Each folding arm of a drone is locked open by a hook that a hand lever pulls tight. Design the lever.

Positions are from the arm tube's axis opposite the fold hinge: x outward along the arm, y away from the hinge.

1. The lever turns on a 6 mm pin at (48, 39), carried by two lugs on the arm, each lying 8.5 to 14.5 mm from the centre plane and reaching up to y 45.
2. The hook, 4.76 mm thick, lies on the centre plane and hangs on a 6 mm pin at (70, 35.5). It runs above y 46 as far as x 52, then dips to its pin.
3. Both pins are 35 mm long and must stay in the lever.
4. The catch's middle is at (-4, 39); the hook pulls with 500 N, and up to 1,500 N as the latch passes centre.
5. Shut, the lever lies against a round sleeve of 28 mm radius. It opens 70 degrees.
6. Worked with gloves, outdoors, among farm chemicals.
7. 200,000 a year.

The pins already fix the action. The hook's line passes 2.5 mm inside the lever's pin, so 500 N holds the lever shut with 1.25 N m. What remains is a stiff handle that straddles lugs and hook, and a die-cast A380 channel does that in one piece. It is painted, because bare A380 corrodes outdoors among farm chemicals.

It is 36 mm wide with 3 mm sides, and ends 97 mm beyond its pivot. Against a 22 mm crank between the pins, that gives the hand more than four to one.

Two inner ribs leave a 5.3 mm slot that guides the hook. They also carry the load straight from pin to pin, at about 7 MPa of direct stress (21 as the latch passes centre), and stop on the sleeve when the lever is shut. The lugs fit between these ribs and the sides. The back is open at the nose, where the lugs stand higher than its underside, and slotted as far as x 88, so that the hook can rise through it.

The two pin holes are reamed in line to 5.98 mm, so the pins press in and turn in the lugs and the hook.

CAD program (build123d, mm):

```python
"""Latch lever."""

import math
from build123d import *

DRAFT = 1  # usual draft of moulds and dies
SIDES = (1, -1)
ROOT_L = 135
LEVER_PIN = (48, 39)
HOOK_PIN = (70, 35.5)
LATCH_D = 6
LATCH_W = 36
LEVER_FOOT, LEVER_BACK, LEVER_BRIDGE, LEVER_WEB = 27, 43, 60, 88
CUT = Mode.SUBTRACT
Z = Vector(0, 0, 1)


def outline(points, inset=0.0):
    """A face through corners (x, y) or (x, y, radius), moved inward by inset."""
    spots = [Vector(p[0], p[1]) for p in points]
    turn = math.copysign(1, sum(a.cross(b).Z for a, b in zip(spots, spots[1:] + spots[:1])))
    corners = []
    for k, spot in enumerate(spots):
        into, away = (spot - spots[k - 1]).normalized(), (spots[(k + 1) % len(spots)] - spot).normalized()
        bend = math.atan2(into.cross(away).Z, into.dot(away))
        spot += Z.cross(into + away).normalized() * (turn * inset / math.cos(bend / 2))
        if len(points[k]) == 2:
            corners.append([spot])
            continue
        radius = max(points[k][2] - inset * turn * math.copysign(1, bend), 0.2)
        lead = radius * math.tan(abs(bend) / 2)
        corners.append([spot - into * lead, spot + (away - into).normalized() * (radius / math.cos(bend / 2) - radius), spot + away * lead])
    edges = []
    for corner, following in zip(corners, corners[1:] + corners[:1]):
        edges += [Edge.make_three_point_arc(*corner)] if len(corner) == 3 else []
        edges.append(Edge.make_line(corner[-1], following[0]))
    return Face(Wire(edges))


def span(x0, x1, y0, y1, radius=0):
    """The corners of a rectangle."""
    return [(x, y, radius)[: 3 if radius else 2] for x, y in ((x0, y0), (x1, y0), (x1, y1), (x0, y1))]


def slope(angle):
    return math.tan(math.radians(angle))


def pad(plane, points, *heights, draft=DRAFT, inset=0.0, mode=Mode.ADD):
    """Extrudes a sketch to one height, or to one on each side; it narrows away from its plane by the draft."""
    levels = sorted((0, *heights))
    if not draft:
        return extrude(plane.offset(levels[0]) * outline(points, inset), levels[-1] - levels[0], dir=plane.z_dir, mode=mode)
    return loft([plane.offset(h) * outline(points, inset + abs(h) * slope(draft)) for h in levels], ruled=True, mode=mode)


def trim(point, normal):
    """Cuts away what lies beyond a plane."""
    split(bisect_by=Plane(Vector(point), z_dir=Vector(normal)), keep=Keep.BOTTOM)


def lever_core():
    """The room inside the lever's channel."""
    with BuildPart() as core:
        pad(Plane.XZ.offset(-LEVER_FOOT), span(0, ROOT_L + 20, -15, 15), -22)
        pad(Plane.XY, [(10, 20), (ROOT_L + 15, 20), (ROOT_L + 15, 33.8), (LEVER_WEB + 14, LEVER_BACK), (LEVER_BRIDGE, LEVER_BACK), (LEVER_BRIDGE - 0.3, 52), (10, 52)], -20, 20, draft=0, mode=Mode.INTERSECT)
    return core.part


def lever_casting():
    """Channel that lies along the arm; its inner ribs guide the hook, carry its pull from pin to pin, and stop on the sleeve."""
    nose, tail, back, slot = LEVER_PIN[0] - 7, ROOT_L + 10, Plane.XZ.offset(-LEVER_BACK), 2.65
    with BuildPart() as lever:
        pad(Plane.XZ.offset(-LEVER_FOOT), span(nose - 1, tail + 1, -LATCH_W / 2, LATCH_W / 2), -22)
        pad(Plane.XY, [(nose, LEVER_FOOT), (tail, LEVER_FOOT), (tail - 1, 38, 3), (LEVER_WEB + 14, LEVER_BACK + 3, 20), (nose + 0.5, LEVER_BACK + 3, 6)], -20, 20, draft=0, mode=Mode.INTERSECT)
        add(lever_core(), mode=CUT)
        with BuildPart():
            for side in SIDES:
                pad(back, span(nose + 1, LEVER_WEB + 10, side * slot, side * 6.5), -2, LEVER_BACK - 27.9)
            trim((nose, 32, 0), (-0.25, -1, 0))  # clears the sleeve as the lever rises
        pad(back, span(nose, LEVER_WEB, -slot, slot), -4, draft=-DRAFT, mode=CUT)
    return lever.part


with BuildPart() as lever:
    add(lever_casting())
    with Locations(LEVER_PIN, HOOK_PIN):
        Cylinder(LATCH_D / 2 - 0.01, 2 * LATCH_W, mode=CUT)

result = lever.part
```
